- Holds water in a toy dinosaur's head and feeds a mist disc by gravity. At least 12 ml must lie above the disc's opening.
- Datum: centre of the mist outlet, on the front of the throat wall. Distances run back and up from there.
- Front: a silicone ring, 19 mm across, presses on the tank 5.2 mm back with 21 N. Its beads run at 12.8 to 14.6 mm diameter, and its water opening is 8 mm or more.
- Rear: a flat lid closes it for good 21.2 mm back, where the lid's screw posts end.
- Sides: lamps and posts leave 13 mm either side of centre.
- Below: 15 mm free.
- Top: it fills through a vertical 9.4 mm hole in the crown, 13.2 mm back. The skin there is about 69.5 mm up. The filler must end outside the dry space, with no open gap round it. A soft plug with a 1 mm vent closes it: its 6.3 mm stem reaches down to 62 mm up, and its 6.85 mm bead seals in the bore 64 mm up.
- 100,000 a year.

Width and depth are set by the neighbours, so the volume has to come from height.

- **Box:** 24 mm wide, 16 mm deep and 67 mm high, from 13 mm below the outlet to 54 mm above, with 1.6 mm walls. Above the port's top edge it holds about 20.8 × 14.4 × 48 mm = 14 ml. The water below the port stays behind.
- **Port:** a plain 8 mm hole in the flat front wall. The seal's beads land on solid wall round it.
- **Spout:** moulded in one with the tank, so there is no joint between them to leak. It is 9 mm outside with a bore of about 6.4 mm, and is cut parallel to the skin, 0.2 mm below it. An overfill runs off outside.
- **Open back:** the whole rear is open, so the core draws straight out. The lid closes it by welding.

ABS welds to an ABS lid and takes epoxy at the crown. The spout lies across the mould's draw and needs a slide; a separate spout would cost a second watertight joint.

The part in build123d (millimetres):

```python
"""Tank. The finished part has its origin at the centre of the mist outlet, with y up and z forward, so distances back are minus z."""

import math
import random
from functools import cache
from build123d import *

THIN = 1.6
DRAFT = 0.7  # degrees
SLOPE = math.tan(math.radians(DRAFT))
PLAY = 0.2


def polar(start, length, angle):
    return (start[0] + length * math.cos(math.radians(angle)), start[1] + length * math.sin(math.radians(angle)))


def bearing(a, b):
    return math.degrees(math.atan2(b[1] - a[1], b[0] - a[0]))


HEAD = [(-49, -8, 49, -8, 49, 2, 0), (-48, 3, 49, 2, 49, 2, 0), (-54, 12, 49, 10, 50, 2.1, -0.1), (-76, 30, 46, 18, 53, 2.1, 0),
        (-88, 60, 41, 25, 54, 2, 0.1), (-71, 92, 39, 32, 50, 2.2, 0.2), (-35, 109, 41, 39, 44, 2.4, -0.1), (-3, 117, 46, 45, 36, 2.4, -0.2),
        (14, 102, 50, 53, 32, 2.1, -0.1), (26, 108, 54, 63, 28, 2.2, 0), (44, 113, 58, 72, 25, 2.3, 0), (56, 102, 58, 84, 17, 2.2, 0)]
HEAD_SWELLS = [(-1, 80, 30, 24, 30, -10), (22, 80, 40, 19, 52, 6), (-11, 61, 30, 10, -12, 2), (-20, 53, 26, 9, -22, -1.5), (-2, 103, 26, 10, 10, 4)]  # eye socket, muzzle, cheek roll, its crease, brow ridge
THROAT_X = -9
OUTLET_Y = 42
SEAL_T = 3.6
PORT = 8
TANK_W, TANK_LOW, TANK_HIGH, TANK_DEEP = 24, -13, 54, 16
SPOUT_D, SPOUT_BORE, SPOUT_TOP = 9, 6.4, 109
SPOUT_LIP = 4  # a lip rises from there through the crown, and ends level with its skin, so that an overfill runs off outside
LEG = [(-4, 80, -18, 80, 7, 7, 2, 0), (10, 72, -33, 72, 17, 17, 2, 0), (18, 57, -39, 57, 22, 23, 2.1, 0), (18, 42, -36, 42, 20, 22, 2.1, 0),
       (8, 33, -38, 33, 15, 14, 2.1, 0), (2, 30, -41, 30, 15, 13, 2.1, 0), (21, 27, -43, 27, 21, 19, 2.5, -0.2), (23, 20, -44, 20, 24.5, 22, 2.6, -0.3),
       (24, 12, -40, 12, 26, 23, 2.6, -0.3), (25, 6, -35, 6, 27, 24, 2.6, -0.3)]
SOLE_Y = 12
CELL_L = 50.3
UPRIGHT = Rot(-90, 0, 0)  # z up
GULLET = Pos(THROAT_X, OUTLET_Y) * Rot(0, 90, 0)  # z forward
TANK_Z = -THIN - SEAL_T
SPOUT_X = THROAT_X + TANK_Z - TANK_DEEP / 2


def flowing(rows, steps):
    """Rows at even steps along the smooth curve that the given ones guide."""
    rows = [[2 * a - b for a, b in zip(rows[0], rows[1])], *rows, [2 * a - b for a, b in zip(rows[-1], rows[-2])]]
    out = []
    for i in range((len(rows) - 3) * steps + 1):
        k = min(i // steps, len(rows) - 4)
        t = i / steps - k
        shares = ((1 - t) ** 3, 3 * t**3 - 6 * t**2 + 4, -3 * t**3 + 3 * t**2 + 3 * t + 1, t**3)
        out.append([sum(s * v for s, v in zip(shares, column)) / 6 for column in zip(*rows[k:k + 4])])
    return out


def normals(net):
    def at(i, j):
        along = net[min(i + 1, len(net) - 1)][j] - net[max(i - 1, 0)][j]
        return along.cross(net[i][min(j + 1, len(net[i]) - 1)] - net[i][max(j - 1, 0)]).normalized()

    way = math.copysign(1, at(len(net) // 2, len(net[0]) // 2).Z)
    return [[at(i, j) * way for j in range(len(net[i]))] for i in range(len(net))]


def through(points):
    return Edge.make_spline(points, parameters=list(range(len(points))))


class Skin:
    """One side of a sculpted shell, standing on its seam at z = 0."""

    def __init__(self, rows, swells=(), round_start=False, round_end=True, steps=4, across=24):
        def tip(row):
            x, y = (row[0] + row[2]) / 2, (row[1] + row[3]) / 2
            return [*(c + (v - c) * 0.15 for v, c in zip(row[:4], (x, y, x, y))), row[4] * 0.15, 2, 0]

        net = []
        for x0, y0, x1, y1, height, full, skew in flowing([tip(rows[0])] * round_start + list(rows) + [tip(rows[-1])] * round_end, steps):
            net.append([])
            for k in range(across + 1):
                cos, sin = math.cos(k * math.pi / across), math.sin(k * math.pi / across) * (k < across)
                reach = (abs(cos) ** full + sin**full) ** (-1 / full)
                share = (1 - reach * cos) / 2 + skew * (1 - (reach * cos) ** 2) / 2
                net[-1].append(Vector(x0 + (x1 - x0) * share, y0 + (y1 - y0) * share, height * reach * sin))

        def shaped(p, n):
            lift, here = 0, (p.X, p.Y)
            for x, y, length, breadth, angle, height in swells:
                a, b = polar((0, 0), math.hypot(here[0] - x, here[1] - y), bearing((x, y), here) - angle)
                lift += height * max(1 - (a / length) ** 2 - (b / breadth) ** 2, 0) ** 3
            lean = 0.03 * p.Z * (1 - n.Z)
            return Vector(p.X - n.X * lean, p.Y - n.Y * lean, p.Z + lift * p.Z**2 / (p.Z**2 + min(200, rows[1][4] ** 2 / 4)))

        self.net = [[shaped(p, n) for p, n in zip(*pair)] for pair in zip(net, normals(net))]
        self.normals = normals(self.net)
        self.spots = [(p, n) for pair in zip(self.net, self.normals) for p, n in zip(*pair)]

    def sections(self, depth):
        rows = [[p - n * depth for p, n in zip(*pair)] for pair in zip(self.net, self.normals)]
        for row in rows:
            for edge, first, second in ((0, 1, 2), (-1, -2, -3)):
                row[edge], row[first] = Vector(row[edge].X, row[edge].Y), Vector(row[first].X, row[first].Y, max(row[first].Z, 0.45 * row[second].Z))
        for row in (rows[0], rows[-1]):
            across = (row[-1] - row[0]).normalized().cross(Vector(0, 0, 1))
            row[:] = [p - across * across.dot(p - row[0]) for p in row]
        return rows

    @cache
    def solid(self, depth=0):
        """All that lies deeper than depth under the skin."""
        return Solid.make_loft([Wire([through(row), Edge.make_line(row[-1], row[0])]) for row in self.sections(depth)])

    def rim(self, depth):
        rows = self.sections(depth)
        back, front = [row[0] for row in rows], [row[-1] for row in rows]
        return Face(Wire([through(back), Edge.make_line(back[-1], front[-1]), through(front), Edge.make_line(front[0], back[0])]))

    def height(self, x, y):
        near = sorted(self.spots, key=lambda s: (s[0].X - x) ** 2 + (s[0].Y - y) ** 2)[:4]
        shares = [1 / (0.3 + (p.X - x) ** 2 + (p.Y - y) ** 2) for p, n in near]
        return sum(s * (p.Z - (n.X * (x - p.X) + n.Y * (y - p.Y)) / max(n.Z, 0.2)) for s, (p, n) in zip(shares, near)) / sum(shares)

    def seat(self, near):
        """A place on the seam, with z out of the skin and x along the seam."""
        edge = min(self.rim(0).edges(), key=lambda e: e.distance_to((*near, 0)))
        point = edge.closest_points((*near, 0))[0]
        out = edge.tangent_at(point).cross(Vector(0, 0, 1))
        out *= math.copysign(1, out.dot(min(self.spots, key=lambda s: (s[0] - point).length)[1]))
        return Plane(point, x_dir=out.cross(Vector(0, 0, 1)), z_dir=out).location

    def welt(self, path, width, height):
        """A rounded bead along a path on the skin, fading out at both ends."""
        line, wires = through([Vector(p) for p in path]), []
        for k in range(13):
            at, across = line @ (k / 12), (line % (k / 12)).cross(Vector(0, 0, 1))
            swell = min(1, 0.15 + 2 * math.sin(math.pi * k / 12))
            feet = [at + across * width * share for share in (-0.6, -0.35, 0, 0.35, 0.6)]
            crown = [Vector(p.X, p.Y, self.height(p.X, p.Y) - 1.2 + (height + 1.2) * share * swell) for p, share in zip(feet, (0, 0.75, 1, 0.75, 0))]
            keel = Vector(at.X, at.Y, min(p.Z for p in crown) - 1.5)
            wires.append(Wire([through(crown), Edge.make_line(crown[-1], keel), Edge.make_line(keel, crown[0])]))
        return Solid.make_loft(wires)

    def scales(self, zone, pitch, gap, rise, keep_off=(), seed=1):
        """Raised plates that share out the zone, each by the corners of its foot and top. Their flanks draw along z, so they flatten toward the seam."""
        def inside(p):
            return sum((a[1] > p.Y) != (b[1] > p.Y) and p.X < a[0] + (b[0] - a[0]) * (p.Y - a[1]) / (b[1] - a[1]) for a, b in zip(zone, zone[1:] + zone[:1])) % 2

        dice, sites, out = random.Random(seed), [], []
        spots = [(tuple(p), p, n) for p, n in self.spots]
        for at, p, n in dice.sample(spots, len(spots)):
            room = pitch * dice.uniform(0.8, 1.2)
            if all(math.dist(at, other[0]) > room for other in sites):
                sites.append((at, p, n))
        for at, p, n in sites:
            if n.Z < 0.3 or not inside(p) or any(math.dist(at[:2], centre) < r + 0.55 * pitch for centre, r in keep_off):
                continue
            face = Plane(p, z_dir=n)
            cell = [polar((0, 0), 0.72 * pitch, 60 * k) for k in range(6)]
            for other, q, _ in sites:
                if 0 < math.dist(at, other) < 2 * pitch:
                    x, y = (q - p).dot(face.x_dir), (q - p).dot(face.y_dir)
                    cell = clipped(cell, (x, y), (math.hypot(x, y) - gap) / 2)
            cell = [a for a, b in zip(cell, cell[1:] + cell[:1]) if math.dist(a, b) > 0.9]
            if len(cell) < 4:
                continue
            reach = max(math.hypot(*c) for c in cell) + 0.6
            drops = [(q - p).dot(n) for other, q, _ in spots if math.dist(at, other) < reach]
            low, high = min(drops) - 0.25, max(drops) + rise
            if high - low < 2:
                foot = [face.from_local_coords(c) + Vector(0, 0, low / n.Z) for c in cell]
                top = [face.from_local_coords((0.78 * x, 0.78 * y)) + Vector(0, 0, high / n.Z) for x, y in cell]
                if min(q.Z for q in foot) > 1.5:
                    out.append((foot, top))
        return out


def clipped(cell, way, reach):
    beyond = [(x * way[0] + y * way[1]) / math.hypot(*way) - reach for x, y in cell]
    out = []
    for a, b, da, db in zip(cell, cell[1:] + cell[:1], beyond, beyond[1:] + beyond[:1]):
        out += [a] * (da <= 0) + ([tuple(u + (v - u) * da / (da - db) for u, v in zip(a, b))] if da * db < 0 else [])
    return out


def peg(at, d, z0, z1, slope=SLOPE):
    """A round of diameter d at z0, widening toward z1 by slope."""
    base = Plane((*at, z0), x_dir=(0.8, 0.6, 0), z_dir=(0, 0, z1 - z0))
    return Solid.make_cone(d / 2, d / 2 + slope * abs(z1 - z0), abs(z1 - z0), base) if slope else Solid.make_cylinder(d / 2, abs(z1 - z0), base)


def limb_skin(rows, outer, **words):
    return Skin([(*row[:4], row[4 if outer else 5], *row[6:]) for row in rows], round_start=True, **words)


CRANIUM = Skin(HEAD, HEAD_SWELLS, steps=5, across=40)
THIGH = {outer: limb_skin(LEG, outer, round_end=False, across=20) for outer in (True, False)}


def tank_face(z, by):
    with BuildSketch(Plane.XY.offset(z)) as outline:
        with Locations((0, (TANK_LOW + TANK_HIGH) / 2)):
            RectangleRounded(TANK_W + 2 * by, TANK_HIGH - TANK_LOW + 2 * by, 5 + by)
    return outline.sketch


SPOUT = Pos(0, 0, TANK_Z - TANK_DEEP / 2) * UPRIGHT


def crown(by):
    half = Pos(-SPOUT_X, 0) * UPRIGHT.inverse() * CRANIUM.solid(-by)
    return [half, half.mirror(Plane.XZ)]


def foot(by):
    home = Pos(0, 0, -SOLE_Y - 0.4) * UPRIGHT.inverse()
    return [home * THIGH[True].solid(-by), home * THIGH[False].solid(-by).mirror(Plane.XY)]


def turned(*profile):
    with BuildPart() as part:
        with BuildSketch(Plane.XZ):
            Polygon(*profile, align=None)
        revolve(axis=Axis.Z)
    return part.part


def make_cell():
    return turned((0, 0), (6.75, 0), (7.15, 0.5), (7.15, 48.6), (6.75, 49.1), (2.55, 49.1), (2.55, CELL_L), (0, CELL_L))


cell = make_cell()

lip = SPOUT_TOP + SPOUT_LIP - OUTLET_Y
with BuildPart() as part:
    extrude(tank_face(TANK_Z - TANK_DEEP, 0), amount=TANK_DEEP, taper=DRAFT)
    add(SPOUT * peg((0, 0), SPOUT_D, lip, TANK_HIGH - 1))
    extrude(tank_face(TANK_Z - TANK_DEEP, -THIN), amount=TANK_DEEP - THIN, taper=DRAFT, mode=Mode.SUBTRACT)
    add([SPOUT * peg((0, 0), SPOUT_BORE + 2 * SLOPE * SPOUT_LIP, lip + 1, TANK_HIGH - 4, -SLOPE), peg((0, 0), PORT, TANK_Z + 1, TANK_Z - 3, 0)], mode=Mode.SUBTRACT)
    split(bisect_by=Plane(GULLET.inverse() * CRANIUM.seat((SPOUT_X, SPOUT_TOP))).offset(-PLAY), keep=Keep.BOTTOM)

result = part.part
```
